The right half of a tailplane needs a filling that holds its two covers apart. Distances are ahead of the hinge line and out from the root; heights are from the chord plane.

- Leading edge: 204 ahead at the root, 112 at the tip, 426 out. Thickness 27 falling to 20, over covers 1.1 thick.
- Root rib up to 9 out, tip rib from 420, rear spar's front face 19 ahead.
- Carbon tube, 14 in diameter, 134 ahead at height 0, from the root to 130 out. Only the ribs hold it.
- Outer rib: 118 to 130 out, from 152 ahead back to the spar.
- Two servo ribs and a plate: 163.4 to 181.6 out, from 127 ahead back to the spar.
- Servo in the upper face: 59 × 45, centred 84 ahead and 171 out, underside at height 5.
- Its 3 mm lead runs to the root, 116 ahead.
- Air load 150 N. 150 a year.

The load is small: 150 N over a section of roughly 175 × 20 mm is 0.04 MPa of shear. Beside the servo's pocket only about 80 × 18 mm keeps its full depth, and even all 150 N would be 0.1 MPa there. Rigid foam carries that at very little weight. I rout it from both sides of a board, because both faces are curved, and bore it in a jig for the tube.

The ribs go in from behind, so their slots are open at the rear edge: 12.2 mm wide for the outer rib and 18.4 mm for the servo's ribs and plate. Each runs 6 mm past the rib's nose, so that the cutter's round corners do not stop the rib. Ahead of the slots the foam stays in one piece.

The tube's bore is 14.5 mm. The ribs locate the tube, and a tight bore would fight them.

The servo's pocket is 66 × 62 mm with its floor at height 4, which is 1 mm under the case. A groove 8 mm wide takes the lead to the root. The foam begins 8 mm behind the leading edge at the root, since it would crumble in the sharp nose; resin fills that space.

The part in build123d (millimetres):

```python
"""Right tailplane core.

x runs aft, with the hinge line at x = 2250; y runs out from the root, and z up from the chord plane.
HULL, what is drawn from it and the hose fittings belong to the fuselage, and do not shape this part.
"""

import functools
import math
from dataclasses import dataclass
from build123d import *

GLUE = 0.1
PLY = 6
THICK_PLY = 9
PLATE = 6
HULL = [(218, 56, 71, 44), (228, 66, 84, 55), (242, 75, 95, 65), (265, 82, 104, 73), (410, 98, 122, 87), (570, 111, 138, 98),
        (765, 120, 146, 112), (900, 120, 146, 121), (1060, 120, 146, 125), (1225, 120, 146, 121), (1365, 120, 146, 115),
        (1460, 118, 146, 111), (1590, 113, 137, 106), (1720, 107, 131, 99), (1880, 99, 125, 87), (2040, 90, 117, 74),
        (2200, 81, 107, 62), (2270, 78, 103, 58)]
FULLNESS, RIM_TURN = 2.3, 8  # the fuselage's halves are superellipses, cut short at the seam for 3 degrees of draft
WALL = 3.6


@dataclass(frozen=True)
class Panel:
    """The fixed part of a flying surface. Its own axes: x the station, y out from the root, z from the chord plane."""
    span: float
    nose: tuple  # leading edge at root and tip
    hinge: tuple  # hinge line at root and tip
    flap: float  # chord behind the hinge
    radius: float  # half the thickness at the hinge
    camber: float  # height of the hinge over the chord plane
    skin: float
    side: int  # the face that carries the servos
    servo: tuple  # servo output: behind the hinge, and out toward that face
    horn: tuple  # ball on the horn, likewise

    @property
    def sweep(self):
        return math.atan2(self.hinge[1] - self.hinge[0], self.span)

    def plan(self, along, behind):
        """x and y of a place measured along the hinge line and square behind it."""
        s, c = math.sin(self.sweep), math.cos(self.sweep)
        return self.hinge[0] + along * s + behind * c, along * c - behind * s

    def station(self, y, share):
        """x at a share of the way from leading edge to hinge."""
        root, tip = (n + (h - n) * share for n, h in zip(self.nose, self.hinge))
        return root + (tip - root) * y / self.span


@dataclass(frozen=True)
class Surface:
    """A control surface; all sizes run along its panel's hinge line."""
    panel: Panel
    start: float
    end: float
    horn: float
    rib_ahead: float = 33  # the servo's ribs reach this far ahead of its output

    @property
    def brackets(self):
        inset = PLY + END_PLAY + PLATE / 2
        return max(self.start, 2) + inset, self.horn + PLATE + HINGE_PLAY, self.end - inset


WING = Panel(1124, (780, 1060), (1266, 1266), 92, 12.5, 5, 1.8, -1, (-86, 24), (22, 42))
TAILPLANE = Panel(426, (2046, 2138), (2250, 2250), 85, 8, 0, 1.1, 1, (-94, 15), (10, 32))  # servos on top
FIN = Panel(331, (2036, 2236), (2253, 2361), 85, 8, 0, 1.1, -1, (-94, 15), (10, 32))  # servo on the right
ELEVATOR, RUDDER = Surface(TAILPLANE, -14, TAILPLANE.span, 190), Surface(FIN, 16, 342, 175)
HINGE_GAP = 2
HINGE_PLAY = 0.5
END_PLAY = 1.5  # the middle bracket locates a surface; at the outer two its skin is free to grow in the heat
TAIL_TUBE = (14, 10)
TAIL_TUBE_X = 2116
FIN_POST_X = 2160
TAIL_RIB = (118, 130)
TAIL_PIN, TAIL_PIN_X, FIN_PIN_X = 8, 2218, 2206
LEAD_GROOVE, LEAD_FLOOR, LEAD_AHEAD = 8, 3.5, 22
SERVO_CASE = (40.4, 20)
SERVO_AXIS = 10.1
SERVO_DOWN = 26.7
SERVO_MIDDLE, SERVO_LEAD = SERVO_AXIS - SERVO_CASE[0] / 2, 4 - SERVO_DOWN
SERVO_BAY = (66, 62)
ARM_FACE = 17.5


def frame_at(origin, x=(1, 0, 0), z=(0, 0, 1)):
    return Plane(origin, x_dir=x, z_dir=z).location


def spot(place, *point):
    return (place * Pos(*point)).position


def between(rows, s):
    """A row at station s, on curves that pass through the given rows and never overshoot them."""
    rates = [[(v - u) / (b[0] - a[0]) for u, v in zip(a[1:], b[1:])] for a, b in zip(rows, rows[1:])]
    slopes = [rates[0], *([2 * p * q / (p + q) if p * q > 0 else 0 for p, q in zip(a, b)] for a, b in zip(rates, rates[1:])), rates[-1]]
    k = max(0, min(len(rows) - 2, sum(row[0] <= s for row in rows) - 1))
    h = rows[k + 1][0] - rows[k][0]
    t = (s - rows[k][0]) / h
    return [(1 + 2 * t) * (1 - t) ** 2 * a + t * (1 - t) ** 2 * h * p + t * t * (3 - 2 * t) * b + t * t * (t - 1) * h * q
            for a, b, p, q in zip(rows[k][1:], rows[k + 1][1:], slopes[k], slopes[k + 1])]


@functools.cache
def hull_row(s):
    return between(HULL, s)


def oval(turn):
    c, s = math.cos(math.radians(turn)), math.sin(math.radians(turn))
    r = (abs(c) ** FULLNESS + abs(s) ** FULLNESS) ** (-1 / FULLNESS)
    return r * c, r * s


def hull_inside(s, turn, half):
    """A point inside the upper (1) or lower (-1) half; turn runs from 0 at the right seam to 180 at the left, each 1 past it."""
    wide, high, deep = hull_row(s)
    (y, z), (rim_y, rim_z) = oval(90 + (turn - 90) * (1 - RIM_TURN / 90)), oval(RIM_TURN)
    return Vector(s, wide * y / rim_y, half * (((high if half > 0 else deep) + 1) * (z - rim_z) / (1 - rim_z) - 1))


def hull_normal(s, turn, half):
    along = hull_inside(s + 0.1, turn, half) - hull_inside(s - 0.1, turn, half)
    around = hull_inside(s, turn + 0.1, half) - hull_inside(s, turn - 0.1, half)
    return (along.cross(around) * -half).normalized()


def on_hull(s, turn, half):
    """A place on the inside of the shell, z outward and x aft."""
    n = hull_normal(s, turn, half)
    return frame_at(hull_inside(s, turn, half), Vector(1, 0, 0) - n * n.X, n)


def curve(points, **words):
    return Edge.make_spline([Vector(p) for p in points], parameters=list(range(len(points))), **words)


def naca(u):
    return 0.2969 * math.sqrt(u) - 0.126 * u - 0.3516 * u ** 2 + 0.2843 * u ** 3 - 0.1015 * u ** 4


def foil_point(panel, y, run, inset=0):
    """A point of a panel's surface. run goes from -1 under the hinge through 0 at the leading edge to 1 over the hinge."""
    ends = []
    for nose, hinge in zip(panel.nose, panel.hinge):
        chord = hinge + panel.flap - nose
        at_hinge = (hinge - nose) / chord

        def spot(r):
            u = r * r * at_hinge
            mean = panel.camber * u * (1 - u) / (at_hinge * (1 - at_hinge))
            return Vector(nose + u * chord, 0, mean + math.copysign(panel.radius * naca(u) / naca(at_hinge), r))

        tangent = (spot(run + 1e-4) - spot(run - 1e-4)).normalized()
        ends.append(spot(run) + Vector(tangent.Z, 0, -tangent.X) * inset)
    return ends[0] + (ends[1] - ends[0]) * (y / panel.span) + Vector(0, y, 0)


FOIL_RUNS = [1.02 * k / 16 for k in range(17)]


def foil_wire(panel, y, inset):
    points = [foil_point(panel, y, run, inset) for run in (*(-r for r in FOIL_RUNS[:0:-1]), *FOIL_RUNS)]
    return Wire([curve(points), Edge.make_line(points[-1], points[0])])


@functools.cache
def panel_body(panel, inset):
    return Solid.make_loft([foil_wire(panel, y, inset) for y in (-40, panel.span + 40)], ruled=True)


def panel_plan(panel, y, share, behind):
    """The plan between two places on the span, from a share of the way to the hinge to a line behind (or ahead of) the hinge."""
    rear = [(panel.station(k, 1) + behind / math.cos(panel.sweep), k) for k in y]
    with BuildSketch() as plan:
        Polygon((panel.station(y[0], share), y[0]), *rear, (panel.station(y[1], share), y[1]), align=None)
    return plan.sketch


def rear_spar_face(panel):
    """The front of the rear spar, from the hinge."""
    return -(panel.radius + HINGE_GAP + THICK_PLY)


def ears_at(surface):
    """Where a surface's servo sits along the hinge: the horn's outer face lies in line with the arm's."""
    return surface.horn + PLATE / 2 - ARM_FACE


def lead_exit(surface):
    """x and y where a servo's lead enters its groove."""
    return surface.panel.plan(ears_at(surface) + SERVO_LEAD, surface.panel.servo[0] - LEAD_AHEAD)


def tail_holes(surface):
    """Middles and diameters of the tube, the pin and the lead's way in a tail panel's section."""
    tube_x, pin_x = (FIN_POST_X, FIN_PIN_X) if surface is RUDDER else (TAIL_TUBE_X, TAIL_PIN_X)
    return [((tube_x, 0), TAIL_TUBE[0] + 2 * GLUE), ((pin_x, 0), TAIL_PIN + 2 * GLUE),
            ((lead_exit(surface)[0], surface.panel.side * LEAD_FLOOR), LEAD_GROOVE)]


def cross_hole(z, d, depth):
    """From the axis of a tube outward along y."""
    return Solid.make_cylinder(d / 2, depth, Plane((0, 0, z), z_dir=(0, 1, 0)))


SLOT_END = 6.05


def servo_spot(surface, along):
    """The middle of a servo's case on the panel's plan, that far outboard of its ears."""
    panel = surface.panel
    return Pos(*panel.plan(ears_at(surface) + along, panel.servo[0] - SERVO_MIDDLE)) * Rot(0, 0, -math.degrees(panel.sweep))


def servo_bays(surfaces):
    """Each servo lies half sunk in its panel."""
    with BuildSketch() as bays:
        with Locations(*[servo_spot(surface, -4) for surface in surfaces]):
            RectangleRounded(*SERVO_BAY, 4)
    return bays.sketch


def core_pockets(surfaces):
    """Servo bays and the groove for the leads, each with the height of its floor."""
    panel, (x, y) = surfaces[0].panel, lead_exit(surfaces[-1])
    with BuildSketch() as groove:
        SlotCenterPoint((x, y / 2 - 10), (x, y), LEAD_GROOVE)
    return [(servo_bays(surfaces), bay_floor(panel)), (groove.sketch, groove_floor(panel))]


def bay_floor(panel):
    return panel.camber + panel.side * (panel.servo[1] - SERVO_CASE[1] / 2 - 1)


def groove_floor(panel):
    return panel.camber + panel.side * (LEAD_FLOOR - 0.5)


def rib_slot(panel, along, width, ahead):
    """A slot in from a core's rear edge, square to the hinge, for a rib that reaches that far ahead of it."""
    with BuildSketch() as slot:
        with Locations(Pos(*panel.plan(along, 0)) * Rot(0, 0, -math.degrees(panel.sweep))):
            RectangleRounded(ahead + SLOT_END, width + 2 * GLUE, SLOT_END, align=(Align.MAX, Align.CENTER))
    return slot.sketch


def servo_rib_slots(*surfaces):
    return [rib_slot(s.panel, ears_at(s) - PLATE / 2, PLATE + 2 * (GLUE + PLY), s.rib_ahead - s.panel.servo[0]) for s in surfaces]


CORE_NOSE = 0.04  # the foam starts at this share of the way from leading edge to hinge; a bead of resin fills the leading edge
TAIL_RIB_NOSE, TUBE_BORE = 18, TAIL_TUBE[0] + 0.5  # the outer rib begins this far ahead of the tube's axis; the bore in the core


def tail_core_plan(surface):
    panel, (((x, _), _), *_) = surface.panel, tail_holes(surface)
    with BuildSketch() as plan:
        add(panel_plan(panel, (THICK_PLY + 2 * GLUE, panel.span - PLY - GLUE), CORE_NOSE, rear_spar_face(panel) - GLUE))
        add(servo_rib_slots(surface), mode=Mode.SUBTRACT)
        with Locations((x - TAIL_RIB_NOSE - SLOT_END, sum(TAIL_RIB) / 2)):
            RectangleRounded(300, TAIL_RIB[1] - TAIL_RIB[0] + 2 * GLUE, SLOT_END, align=(Align.MIN, Align.CENTER), mode=Mode.SUBTRACT)
    return plan.sketch


FITTING_BARB = 24
FLIP = Rot(180, 0, 0)


def barb(fitting):
    """The tip of a bulkhead fitting's barb, z along the hose."""
    return on_hull(*fitting[:3]) * Pos(0, 0, WALL - FITTING_BARB) * FLIP


def tip(fitting, beyond=0):
    """The end of a bulkhead fitting's barb, or a point in line with it."""
    return spot(barb(fitting), 0, 0, beyond)


panel = TAILPLANE
plan = tail_core_plan(ELEVATOR)
hand = 1
surfaces = (ELEVATOR,)

with BuildPart() as part:
    add(panel_body(panel, panel.skin + 2 * GLUE))
    extrude(Pos(0, 0, -60) * plan, amount=120, dir=(0, 0, 1), mode=Mode.INTERSECT)
    for pocket, floor in core_pockets(surfaces) if surfaces else ():
        extrude(Pos(0, 0, floor) * pocket, amount=60, dir=(0, 0, panel.side), mode=Mode.SUBTRACT)
    if panel is not WING:
        add(cross_hole(0, TUBE_BORE, sum(TAIL_RIB) / 2).moved(Pos(tail_holes(surfaces[0])[0][0])), mode=Mode.SUBTRACT)
    if hand < 0:
        mirror(about=Plane.XZ, mode=Mode.REPLACE)

result = part.part
```
